This housing closes a servo's gearbox and mounts it in a model aircraft. Datum: servo base centre, x lengthwise, z up, mm.
- Sits on a 40×20 housing at z 23.5, whose 0.7 high lips enter this one with 0.05 play a side, and whose 0.6 cord ring seals on this one's rim. Four 2 mm thread-forming screws rise to z 29.3, at 34.8×14.8.
- Mounting tabs: underside z 26.5, 2.5 thick, Ø4.5 holes at 48.8×9.6 with 2.4 slots to the ends.
- Output, x -10: bearing Ø10×2.5 from z 34.4, 103 N; Ø6 shaft with a 0.7 cord ring above the bearing; horn from z 39.3.
- Knurled bush Ø3×1.5, x 1.05, top z 35.8; pin Ø1.5, x 10.05, top z 35.6.
- Gears to clear: Ø17.15 to z 30.2 at the output; Ø14.7, z 30.5–34.1, at x 1.05; Ø15.1 to z 24.6 and Ø5.25 to z 34.2 at x 10.05.
- Stop the output gear's lug at ±90° from -x: radii 5.4–7.1, 40° wide, z 30.2–32.4, 150 N.
- Label 10.2×15.2×0.2, centred at x 7.7, sunk in the top.
- Fuel mist; 20,000 yearly.

The tabs, screw threads and bearing housing all want a stiff, tough plastic, so this is a PA6-GF30 moulding. The bearing seat, ring gland and two pin sockets are milled afterwards in one set-up, which keeps them true to each other.

The roof's inside is at z 35.1 and the shoulders at 36, too low to cover the sockets well, as they reach z 35.8. A raised pad at z 36.6 does that. Its half-round nose leaves 0.8 mm over most of the bush. The label's recess, 0.25 mm deep, leaves 0.55 mm over the pin's socket.

The bearing seat is 9.98 mm, a light press on the outer ring. The shaft ring sits above in a 7.2 mm gland, inside a boss that ends at z 38.6, under the horn.

Two posts hang from the roof as stops. The lug bears on about 1.7 × 1.9 mm, so 150 N gives 46 MPa. The screws reach 5.8 mm into 1.7 mm pilots. A central rib stiffens each tab.

CAD program (build123d, mm):

```python
"""Top case."""

import math
from collections import namedtuple
from build123d import *

CASE_L, CASE_W, CASE_H, CASE_R, EDGE_R = 40, 20, 36.6, 1.4, 0.6
Z_SEAM = 23.5
DRAFT, DEEP_DRAFT, SHUT_DRAFT, STEEP_DRAFT = 1, 0.5, 3, 5
WALL = 1.2
ROOM_L, ROOM_W = CASE_L - 2 * WALL, CASE_W - 2 * WALL
FIT = 0.05
CLEAR = 0.1
FLOAT = 0.2
LEAD_IN = 0.3
CHAMFER = 0.15
Z_SHOULDER, KNEE_R = 36, 4
SHOULDER = [(-CASE_L / 2, 33.6), (-16, Z_SHOULDER), (1.8, Z_SHOULDER), (CASE_L / 2, 32)]
PAD_W, PAD_R, PAD_EDGE_R = 17.2, 1, 0.2
PANEL_TOP, PANEL_FOOT, Z_PANEL_FOOT = (-17.5, -0.1), (-19.2, 0), 33.8
LABEL_PAD_TOP, LABEL_PAD_FOOT, Z_LABEL_PAD_FOOT = (1.2, 14), (1.1, 16.1), 32.4
NOSE_R, NOTCH_R = 2, 3.3
X_LABEL = 7.7
LABEL_L = 10.2
LABEL_W = 15.2
LABEL_GAP, LABEL_SINK = 0.2, 0.25
BOSS_FOOT_D, BOSS_TOP_D, Z_BOSS, CROWN_D, Z_CROWN = 13.8, 11, 38.3, 10, 38.6
TABS_L, TAB_W, TAB_T, TAB_R, Z_TAB = 54.4, 17.2, 2.5, 1, 26.5
MOUNT_PITCH, MOUNT_D, MOUNT_SLOT = (48.8, 9.6), 4.5, 2.4
RIB_W, X_RIB_TIP, RIB_TIP_H, RIB_ROOT_H, RIB_R = 2.4, 24.7, 0.7, 1.2, 0.4
SCREW_PITCH, POST_R = (34.8, 14.8), 2
SCREW_PILOT_D = 1.7
SCREW_PILOT_DEPTH = 7
Gear = namedtuple("Gear", "module teeth pressure_angle shift tip_d form_d backlash")
MOTOR_PINION = Gear(0.3, 9, 20, 0.5, 3.55, 2.5, 0)
FIRST_WHEEL = Gear(0.3, 51, 20, -0.5, 15.6, 14.6, 0.06)
THIRD_PINION = Gear(0.65, 9, 22.5, 0.2, 7.3, 5.35, 0.03)
OUTPUT_WHEEL = Gear(0.65, 25, 22.5, -0.2, 17.15, 15.2, 0)
TIP_ROOM, FACE_ROOM = 0.2, 0.3
X_OUTPUT = -10
X_CENTRE = X_OUTPUT + OUTPUT_WHEEL.module * (OUTPUT_WHEEL.teeth + THIRD_PINION.teeth) / 2
X_MOTOR = X_CENTRE + FIRST_WHEEL.module * (FIRST_WHEEL.teeth + MOTOR_PINION.teeth) / 2
Z_THIRD = 24.9
THIRD_H = 9.2
Z_OUTPUT, OUTPUT_FACE = 24.5, 5.7
OUTER_PIN_D = 1.5
BUSH_D, BUSH_L, KNURL_PRESS = 3, 1.5, 0.03  # the crests of a knurl stand another 0.1 over
SLIP = 0.01
PRESS = 0.02
BEARING_D = 10
BEARING_W = 2.5
OUTER_RING_BORE = 8.8
BEARING_SEAT_D = BEARING_D - PRESS
Z_UPPER_BEARING = 34.4
RING_RELIEF = 0.15
Z_GLAND = Z_UPPER_BEARING + BEARING_W + RING_RELIEF
GLAND_D = 7.2
Z_GLAND_TOP = 38
SHAFT_HOLE_D = 6.3
TRAVEL = 90
LUG_ANGLE = 40
LUG_RADII = (5.4, 7.1)
Z_ROOF = 35.1
ROOF = [(-CASE_L / 2, 32.2), (-15.2, Z_ROOF), (0, Z_ROOF), (CASE_L / 2, 30.8)]
DOME_W, DOME = 15, [(-2, Z_ROOF), (13.2, Z_ROOF), (15.4, 31)]
SEAT_D, SOCKET_BOSS_D, STOP_T = 12.4, 5, 2.4
Z_TOP_BUSH = Z_THIRD + THIRD_H + FLOAT
Z_SOCKET_BOSS = Z_TOP_BUSH + CLEAR
Z_TOP_SOCKET = Z_TOP_BUSH + BUSH_L
Z_STOP = Z_OUTPUT + OUTPUT_FACE + FACE_ROOM
UP = (Align.CENTER, Align.CENTER, Align.MIN)
DOWN = (Align.CENTER, Align.CENTER, Align.MAX)
FLIP = Rot(180, 0, 0)


def level(z):
    return Plane.XY.offset(z)


def lean(height, angle=DRAFT):
    """How far a drafted face moves in over a height."""
    return height * math.tan(math.radians(angle))


def socket(diameter, depth):
    """A hole along +z with a lead-in at its mouth."""
    r = diameter / 2
    with BuildPart() as hole:
        with BuildSketch(Plane.XZ):
            Polygon((0, 0), (r + CHAMFER, 0), (r, LEAD_IN), (r, depth), (0, depth), align=None)
        revolve(axis=Axis.Z)
    return hole.part


def drafted(diameter, height, angle=DRAFT):
    """A round boss or core along +z that has this diameter at its foot."""
    with BuildPart() as cone:
        Cone(diameter / 2, diameter / 2 - lean(height, angle), height, align=UP)
    return cone.part


def side_view(line, bottom, knee=0):
    """The area under a line of (x, z) points, standing on the centre plane."""
    with BuildSketch(Plane.XZ) as view:
        Polygon((line[0][0], bottom), (line[-1][0], bottom), *reversed(line), align=None)
        if knee:
            fillet(view.vertices().sort_by(Axis.X)[2:-2], knee)
    return view.sketch


def between_posts(length, width, post_r=POST_R):
    """A room's plan, less the four screw posts in its corners."""
    with BuildSketch() as plan:
        Rectangle(length, width)
        reach = CASE_W / 2 - SCREW_PITCH[1] / 2
        with GridLocations(SCREW_PITCH[0] + 2 * reach, SCREW_PITCH[1] + 2 * reach, 2, 2):
            RectangleRounded(2 * (post_r + reach), 2 * (post_r + reach), post_r, mode=Mode.SUBTRACT)
    return plan.sketch


def raised_pad(top, foot, z_foot):
    """One of the two flat pads on the shoulders, between its x limits at the top and at its foot."""
    with BuildPart() as pad:
        for (x0, x1), z in ((foot, z_foot), (top, CASE_H)):
            with BuildSketch(level(z)):
                with Locations(((x0 + x1) / 2, 0)):
                    RectangleRounded(x1 - x0, PAD_W + 2 * lean(CASE_H - z), PAD_R)
        loft(ruled=True)
    return pad.part


def top_skin():
    """The outside of the top case: shoulders, pads, shaft boss and mounting tabs."""
    with BuildPart() as panel:
        add(raised_pad(PANEL_TOP, PANEL_FOOT, Z_PANEL_FOOT))
        with Locations(Pos(X_CENTRE, 0, CASE_H) * FLIP):
            add(drafted(2 * NOTCH_R, CASE_H - Z_PANEL_FOOT), mode=Mode.SUBTRACT)
        fillet(panel.edges().group_by(Axis.Z)[-1], PAD_EDGE_R)
    with BuildPart() as label_pad:
        add(raised_pad(LABEL_PAD_TOP, LABEL_PAD_FOOT, Z_LABEL_PAD_FOOT))
        with Locations((X_CENTRE, 0, Z_ROOF)):
            add(drafted(2 * NOSE_R, CASE_H - Z_ROOF))
        fillet(label_pad.edges().group_by(Axis.Z)[-1], PAD_EDGE_R)
    with BuildPart() as tabs:
        with BuildSketch(level(Z_TAB)):
            RectangleRounded(TABS_L, TAB_W, TAB_R)
            with GridLocations(*MOUNT_PITCH, 2, 2):
                Circle(MOUNT_D / 2, mode=Mode.SUBTRACT)
            with GridLocations(TABS_L, MOUNT_PITCH[1], 2, 2):
                Rectangle(MOUNT_D, MOUNT_SLOT, mode=Mode.SUBTRACT)
        extrude(amount=TAB_T, taper=DRAFT)
    with BuildPart() as ribs:
        with BuildSketch(level(Z_TAB + TAB_T)):
            RectangleRounded(2 * X_RIB_TIP, RIB_W, EDGE_R)
        extrude(amount=RIB_ROOT_H, taper=STEEP_DRAFT)
        tip, root = Z_TAB + TAB_T + RIB_TIP_H, Z_TAB + TAB_T + RIB_ROOT_H
        crest = [(-X_RIB_TIP, tip), (-ROOM_L / 2, root), (ROOM_L / 2, root), (X_RIB_TIP, tip)]
        extrude(side_view(crest, Z_TAB), RIB_W, both=True, mode=Mode.INTERSECT)
        brow = ribs.faces().filter_by(lambda face: face.normal_at().Z > 0.5).edges()
        fillet(brow.filter_by(lambda edge: abs(edge.center().Y) > RIB_R or abs(edge.center().X) > CASE_L / 2), RIB_R)
    # Under the tabs the end walls are drafted the other way, for the core that forms them.
    with BuildPart() as under_tabs:
        for z in (Z_SEAM, Z_TAB):
            with BuildSketch(level(z)):
                Rectangle(CASE_L + 2 * lean(z - Z_SEAM), TAB_W + 2 * lean(Z_TAB - z, SHUT_DRAFT))
        loft(ruled=True)
    with BuildPart() as skin:
        with BuildSketch(level(Z_SEAM)):
            RectangleRounded(CASE_L, CASE_W, CASE_R)
        extrude(amount=CASE_H - Z_SEAM, taper=DRAFT)
        extrude(side_view(SHOULDER, Z_SEAM, KNEE_R), CASE_W, both=True, mode=Mode.INTERSECT)
        rim = skin.faces().filter_by(lambda face: face.normal_at().Z > 0.5).edges()
        fillet(rim.filter_by(lambda edge: abs(edge.center().X) > ROOM_L / 2 or abs(edge.center().Y) > ROOM_W / 2), EDGE_R)
        add([panel.part, label_pad.part, tabs.part, ribs.part, under_tabs.part])
        with Locations((X_OUTPUT, 0, CASE_H)):
            Cone(BOSS_FOOT_D / 2, BOSS_TOP_D / 2, Z_BOSS - CASE_H, align=UP)
            Cylinder(CROWN_D / 2, Z_CROWN - CASE_H, align=UP)
        with Locations((X_LABEL, 0, CASE_H)):
            Box(LABEL_L + 2 * LABEL_GAP, LABEL_W + 2 * LABEL_GAP, LABEL_SINK, align=DOWN, mode=Mode.SUBTRACT)
    return skin.part


def gear_room():
    """The hollow of the top case, round its screw posts, bearing seat, pin bosses and stops."""
    height = Z_ROOF - Z_SEAM
    with BuildPart() as dome:
        with BuildSketch(level(Z_SEAM)):
            Rectangle(ROOM_L, DOME_W + 2 * lean(height, DEEP_DRAFT))
        extrude(amount=height, taper=DEEP_DRAFT)
        extrude(side_view(DOME, Z_TAB), CASE_W, both=True, mode=Mode.INTERSECT)
    with BuildPart() as room:
        extrude(level(Z_SEAM) * between_posts(ROOM_L, ROOM_W), height, taper=DEEP_DRAFT)
        extrude(side_view(ROOF, Z_SEAM), CASE_W, both=True, mode=Mode.INTERSECT)
        add(dome.part)
        # The posts at the output end are hollowed for the output gear.
        with Locations((X_OUTPUT, 0, Z_SEAM)):
            add(drafted(OUTPUT_WHEEL.tip_d + 2 * TIP_ROOM, Z_STOP - Z_SEAM, DEEP_DRAFT))
        with Locations((X_OUTPUT, 0, Z_UPPER_BEARING)):
            add(drafted(SEAT_D, WALL, -DRAFT), mode=Mode.SUBTRACT)
        with Locations((X_CENTRE, 0, Z_SOCKET_BOSS), (X_MOTOR, 0, Z_SOCKET_BOSS)):
            add(drafted(SOCKET_BOSS_D, WALL, -STEEP_DRAFT), mode=Mode.SUBTRACT)
        # Two stop posts meet the lug of the output gear.
        with BuildSketch(level(Z_STOP)):
            with Locations(Location((X_OUTPUT, 0), 180 - TRAVEL - LUG_ANGLE / 2)), Locations((LUG_RADII[0], -FIT)):
                Rectangle(CASE_W / 2, STOP_T, align=(Align.MIN, Align.MAX))
            mirror(about=Plane.XZ)
        extrude(amount=CASE_H - Z_STOP, taper=-DEEP_DRAFT, mode=Mode.SUBTRACT)
    return room.part


with BuildPart() as case:
    add(top_skin())
    add(gear_room(), mode=Mode.SUBTRACT)
    # Bearing seat, whose shoulder touches the outer ring only; gland of the shaft ring, and the shaft's hole
    with Locations((X_OUTPUT, 0, Z_UPPER_BEARING)):
        add(socket(BEARING_SEAT_D, BEARING_W), mode=Mode.SUBTRACT)
        Cylinder(OUTER_RING_BORE / 2, BEARING_W + RING_RELIEF, align=UP, mode=Mode.SUBTRACT)
    with Locations((X_OUTPUT, 0, Z_GLAND)):
        add(socket(GLAND_D, Z_GLAND_TOP - Z_GLAND), mode=Mode.SUBTRACT)
        Cylinder(SHAFT_HOLE_D / 2, Z_CROWN - Z_GLAND, align=UP, mode=Mode.SUBTRACT)
    # Sockets of the centre pin's bush and of the outer pin
    for x, diameter in ((X_CENTRE, BUSH_D - KNURL_PRESS), (X_MOTOR, OUTER_PIN_D + SLIP)):
        with Locations((x, 0, Z_SOCKET_BOSS)):
            add(socket(diameter, Z_TOP_SOCKET - Z_SOCKET_BOSS), mode=Mode.SUBTRACT)
    with Locations(level(Z_SEAM)), GridLocations(*SCREW_PITCH, 2, 2):
        add(socket(SCREW_PILOT_D, SCREW_PILOT_DEPTH), mode=Mode.SUBTRACT)

result = case.part
```
